A 17 kg robotic mower is carried by its tail. This part closes the underside of the deck's overhang there and gives the hand its hold.

Datum: x ahead of the rear axle, y from the centreline, z above ground, in mm.
- Four fingers pull up with 170 N at about x 47.
- The deck's skin has its underside at z 295.5. Its walls leave an opening that widens from (13.5, ±60) to (168, ±90), measured at z 283. Four bosses at (54, ±54) and (122, ±58) end at z 279 and take 3.9 mm thread-forming screws from below.
- Two stop switches hang from the deck at (156, ±18), down to z 261. Their lead leaves forward at z 266 to 270, 34 off centre.
- Above them the stop button's pocket hangs from the deck, down to z 279, over x 128 to 184 and y ±33.
- An upstand of the main body's lid stands ahead at x 180, up to z 264.
- Rain drips in at (140, ±9) and (172, ±9) and must run out.
- The rear body below rolls, and its cover swings up to z 245 between x 45 and 160.
- Sun and rain; 30,000 a year.

The hand's pull is upward, so I let it press the part against the deck instead of hanging it on screws. Four hollow posts meet the deck's bosses at z 279; lifting the tail presses the rear pair, close to the hand, together, and the screws then do little more than hold the part in place. Once off the ground, the mower hangs nose down from this one hold, and much of the pull runs toward the tail. The screws take that sideways: even the full 170 N is only 43 N for each, and bends the deck's 8 mm bosses, 16.5 mm long, to about 14 MPa, a third of ASA's yield.

The hold is a pocket of 84 × 30 mm, open below and about 22 mm deep. Its mouth is rounded to a radius of 2 mm, since a sharp edge would cut into fingers that carry 17 kg; the wall behind the radius stays at least 2.5 mm thick. Its roof ends 0.2 mm under the deck's skin, so under load it soon rests on the deck too.

The rest is a tray with 2.5 mm walls. Its floor steps down ahead of the pocket to pass under the switches, and stays above z 250, clear of the rolling cover. It falls toward the front, where two 5 mm holes at x 170 drain it. A notch in the front wall clears the stop button's pocket and lets the switches' lead out.

It is moulded in ASA, which stands the sun. The posts and the pocket lie along the draw.

CAD program (CadQuery, mm):

```python
"""Handle."""

import math
import cadquery as cq

WALL, SKIN, RIB = 3, 2.5, 1.8  # structural walls, covers, ribs
DRAFT, FINE = 1.5, 0.6  # degrees on walls, and on ribs and bosses


def slope(degrees):
    return math.tan(math.radians(degrees))


def both(half):
    """The closed outline whose left half runs from the rear to the front."""
    return [(x, -y, *r) for x, y, *r in half] + half[::-1]


def pairs(spots):
    return [(x, s * y) for x, y in spots for s in (1, -1)]


def oblong(x0, x1, y0, y1, r=0):
    return [(x0, y0, r), (x1, y0, r), (x1, y1, r), (x0, y1, r)]


def outline(work, corners, inset=0):
    """A polygon of counterclockwise corners (u, v, radius), drawn in by inset."""
    points = [cq.Vector(c[0], c[1]) for c in corners]
    turns = []
    for k, here in enumerate(points):
        come = (here - points[k - 1]).normalized()
        go = (points[(k + 1) % len(points)] - here).normalized()
        inward = cq.Vector(-come.y - go.y, come.x + go.x) * (1 / (1 + come.dot(go)))
        tip, bend = here + inward * inset, math.atan2(come.cross(go).z, come.dot(go))
        r = corners[k][2] if len(corners[k]) > 2 else 0
        if not r:
            turns.append([tip])
            continue
        r = max(r - inset * math.copysign(1, bend), 0.6)
        back = r * math.tan(abs(bend) / 2)
        middle = tip + (go - come).normalized() * (r / math.cos(bend / 2) - r)
        turns.append([tip - come * back, middle, tip + go * back])
    work = work.moveTo(turns[0][0].x, turns[0][0].y)
    for k, turn in enumerate(turns):
        if k:
            work = work.lineTo(turn[0].x, turn[0].y)
        if len(turn) > 1:
            work = work.threePointArc(turn[1], turn[2])
    return work.close()


def tapered(corners, levels):
    """A ruled loft of one outline through levels (height, inset)."""
    wires = [outline(cq.Workplane("XY", origin=(0, 0, h)), corners, inset).val() for h, inset in levels]
    return cq.Workplane(obj=cq.Solid.makeLoft(wires, True))


def drafted(corners, wide, narrow, inset=0, draft=DRAFT):
    """An outline extruded with draft, from the height where it is widest."""
    return tapered(corners, [(wide, inset), (narrow, inset + abs(narrow - wide) * slope(draft))])


def across(corners, inset=0):
    """A side profile (x, z, radius) extruded across the mower."""
    return outline(cq.Workplane("XZ", origin=(0, 300, 0)), corners, inset).extrude(600)


def turned(profile):
    """A profile (radius, height) revolved about the Z axis."""
    return cq.Workplane("XZ").polyline(profile).close().revolve(360, (0, 0, 0), (0, 1, 0))


BIG = (8, 3.2, 4.4, 9.5)


def well(foot, mouth, size=BIG):
    """A hollow post that carries a screw's head near its foot: its outside, and its bore."""
    way = math.copysign(1, mouth - foot)
    head, r = foot + way * WALL, size[3] / 2
    end = mouth + way
    bore = [
        (0, foot - way),
        (size[2] / 2, foot - way),
        (size[2] / 2, head),
        (r, head),
        (r + abs(end - head) * slope(FINE), end),
        (0, end),
    ]
    outer = r + RIB + 0.2
    post = [(0, foot), (outer, foot), (outer + abs(mouth - foot) * slope(FINE), mouth), (0, mouth)]
    return turned(post), turned(bore)


UPSTAND_Z = 264
TOP_Z = 298
HANDLE_SCREWS, HANDLE_SEAT = pairs([(54, 54), (122, 58)]), 279
GRIP, GRIP_TOP = oblong(32, 62, -42, 42, 9), TOP_Z - SKIN - 0.2  # a pocket for four fingers under the tail


def grip(d=0):
    """The handle's finger pocket, d outside its face."""
    return tapered(GRIP, [(260, -d - 0.4), (GRIP_TOP - SKIN - 3 + d * 0.6, 0.4 - d), (GRIP_TOP - SKIN + d, 3.4 - d * 0.6)])


HANDLE = both([(13.4, 59.9, 9), (178.5, 92.2, 3)])
HANDLE_SIDE, HANDLE_TOP = [(-10, 279.5), (73, 267, 20), (98, 255.5, 20), (200, 250), (200, 320), (-10, 320)], 283
DRAINS = pairs([(170, 60)])  # rain that drops through the floor of the stop button's pocket runs out here


def handle_body(d=0):
    return drafted(HANDLE, HANDLE_TOP + d, 240, d + 0.9).intersect(across(HANDLE_SIDE, d))


def handle_notch():  # for the stop button and its lead
    return drafted(oblong(170, 190, -38, 38), HANDLE_TOP + 1, UPSTAND_Z, 0, 5)


GRIP_EDGE = 2  # radius round the pocket's mouth, on which the fingers carry the mower


def at_mouth(edge):
    """Whether an edge runs round the pocket's mouth, in the sloping underside."""
    (x0, z0), (x1, z1, _) = HANDLE_SIDE[:2]
    x, y, z = edge.Center().toTuple()
    return GRIP[0][0] - 1 < x < GRIP[2][0] + 1 and abs(y) < GRIP[2][1] + 1 and abs(z - z0 - (x - x0) * (z1 - z0) / (x1 - x0)) < 0.1


post, bore = well(HANDLE_SEAT, 245)

# the room inside is cleared but for the screw posts
room = handle_body(SKIN)
for x, y in HANDLE_SCREWS:
    room = room.cut(post.translate((x, y, 0)))

handle = handle_body().cut(room)
handle = handle.union(grip(SKIN).intersect(across(HANDLE_SIDE, 1)))
for x, y in HANDLE_SCREWS:
    handle = handle.cut(bore.translate((x, y, 0)))
drains = cq.Workplane("XY", origin=(0, 0, 245)).pushPoints(DRAINS).circle(5 / 2).extrude(15)
handle = handle.cut(grip()).cut(handle_notch()).cut(drains)
handle = handle.edges().filter(at_mouth).fillet(GRIP_EDGE)

result = handle
```
